Please design the tray of a toy waiter robot built from blocks. Measure from the tray's centre.

Two forearms carry it from below, at 60 mm to each side. Each has two upright studs, 6 mm thick and 5.8 mm long, one level with the centre and one 24 mm behind it. Rim strips plug in from above with 4 mm pegs: along the front at y = -30, x = ±12, ±24 and ±60; at the sides at x = ±60, y = ±18. The torso begins 42 mm behind the centre.

A 100 g cup stands in the middle. Children also use the tray as a building block, so it follows our system: 12 mm thick, 6 mm holes every 12 mm, outer holes 9 mm from the edge, 4 mm holes at the corners between them, and edges that plug into other blocks' 6 mm holes. Indoor use; 20,000 a year.

Side studs at ±60 and strips at y = -30 call for 11 × 5 holes, so the plate is 138 × 66 mm. Solid, it would weigh 115 g and sink as it cools. Slots between the holes take a further share out, and each widens to 4 mm in the middle so that it also accepts a strip's peg.

Strength isn't the problem. The cup gives 1 N × 120 mm / 4 = 30 N mm, and through a row of holes about 12 mm of width remains, so the stress is near 0.1 MPa.

ABS, injection moulded, suits 20,000 a year. Sixteen studs stand on the edges, 24 mm apart. The mould parts through their middle, and their slots run the way it opens, so no slides are needed. Each stud touches its hole only at two crests, 6.09 mm across, which press the hole oval and let go by hand. The holes are straight for 2.2 mm each side of the parting, then open with 0.6° of draft.

The part in CadQuery (millimetres):

```python
"""Tray plate 11x5."""

import math
import cadquery as cq

DRAFT = 0.6  # on all deep walls of the mouldings
TAPER = math.tan(math.radians(DRAFT))
GRIP = 0.09
CREST_W, RELIEF = 1, 0.02  # beside its two crests a stud is clear of the hole, which is only pressed oval: 10 to 20 N pull it out
EDGE = 0.4  # broken edge of the blocks
PITCH = 12
THICK = 12
MARGIN = 9  # from the last large hole to the edge
CORNER = 3
BIG = 6
SMALL = 4
LAND = 2.2
SLOT_L, SLOT_END, SLOT_NECK = 6, 3.5, 2.8
STUD_L, STUD_TIP = 5.8, 1.5
STUD_SLOT_W, STUD_SLOT_L = 2, 3


def revolve_section(*points):
    """Turns a section of (radius, z) points about the z axis."""
    return cq.Workplane("XZ").polyline(points).close().revolve(360, (0, 0, 0), (0, 1, 0))


def row(count, step=PITCH):
    """Places of evenly spaced holes, about zero."""
    return [(k - (count - 1) / 2) * step for k in range(count)]


def facing(at, out):
    """The place of a stud that stands on an edge and points outward in the xy plane."""
    return cq.Location(cq.Plane(origin=(*at, 0), xDir=(-out[1], out[0], 0), normal=(*out, 0)))


def relieve(hole, length):
    """The room a stud is cut back to, under the size of its hole but for two narrow crests; the first lies toward +x."""
    r, height = hole / 2 - RELIEF, length + 1
    core = revolve_section((0, -0.4), (r, -0.4), (r - height * TAPER, height - 0.4), (0, height - 0.4))
    crests = (
        cq.Workplane("XY", origin=(0, 0, -0.4))
        .rect(2 * hole, CREST_W)
        .extrude(height, taper=DRAFT)
    )
    return core.union(crests)


def stud():
    """Slotted, round-tipped stud with a crest on each cheek; its root reaches into the wall."""
    return (
        cq.Workplane("XY", origin=(0, 0, -0.4))
        .circle((BIG + GRIP) / 2)
        .extrude(STUD_L + 0.4)
        .faces(">Z").edges().fillet(STUD_TIP)
        .rotate((0, 0, 0), (0, 0, 1), 90)
        .intersect(relieve(BIG, STUD_L))
        .cut(
            cq.Workplane("XY", origin=(0, 0, 1))
            .box(STUD_SLOT_W, 2 * BIG, STUD_SLOT_L, centered=(True, True, False))
        )
    )


def tapered_hole(d, land=LAND):
    r, past = d / 2, THICK / 2 + 1
    wide = r + (past - land) * TAPER
    return revolve_section((0, -past), (wide, -past), (r, -land), (r, land), (wide, past), (0, past))


def slot():
    """Waisted coring slot, widened in the middle to take a 4 mm peg."""
    past = THICK / 2 + 1
    wide = past * TAPER
    slope = (SLOT_END - SLOT_NECK) / 2 / (SLOT_L / 2 - 1)
    lean = wide * math.hypot(1, slope)
    # outline of one end where it is widest; its neck lies within the peg hole
    a, b = SLOT_L / 2 + wide, SLOT_END / 2 + slope * wide + lean
    neck = SLOT_NECK / 2 + lean
    end = (
        cq.Workplane("XY", origin=(0, 0, -past))
        .polyline([(1, -neck), (a, -b), (a, b), (1, neck)])
        .close()
        .extrude(past, taper=DRAFT)
    )
    end = end.union(end.mirror("XY"))
    return tapered_hole(SMALL).union(end).union(end.mirror("YZ"))


def perforation(xs, ys):
    """All holes and slots of a block whose large holes lie in these columns and rows."""
    ribs_x, ribs_y = ([v - PITCH / 2 for v in line] + [line[-1] + PITCH / 2] for line in (xs, ys))
    big, small, waisted = tapered_hole(BIG).val(), tapered_hole(SMALL).val(), slot().val()
    return cq.Compound.makeCompound(
        [big.moved(cq.Location((x, y, 0))) for x in xs for y in ys]
        + [small.moved(cq.Location((x, y, 0))) for x in ribs_x for y in ribs_y]
        + [waisted.moved(cq.Location((x, y, 0))) for x in xs for y in ribs_y]
        + [waisted.moved(cq.Location((x, y, 0), (0, 0, 1), 90)) for x in ribs_x for y in ys]
    )


columns = 11
rows = 5

xs, ys = row(columns), row(rows)
a, b = xs[-1] + MARGIN, ys[-1] + MARGIN

half = (
    cq.Workplane("XY")
    .placeSketch(cq.Sketch().rect(2 * a, 2 * b).vertices().fillet(CORNER))
    .extrude(THICK / 2, taper=DRAFT)
)
# the outline of the two flat sides is chamfered
plate = half.union(half.mirror("XY")).faces("<Z or >Z").edges().chamfer(EDGE)

places = (
    [facing((x, s * b), (0, s)) for s, line in ((-1, xs[::2]), (1, xs[1::2])) for x in line]
    + [facing((s * a, y), (s, 0)) for s, line in ((1, ys[::2]), (-1, ys[1::2] or ys)) for y in line]
)
peg = stud().val()
plate = plate.union(cq.Compound.makeCompound([peg.moved(place) for place in places]))

result = plate.cut(perforation(xs, ys), clean=False)
```
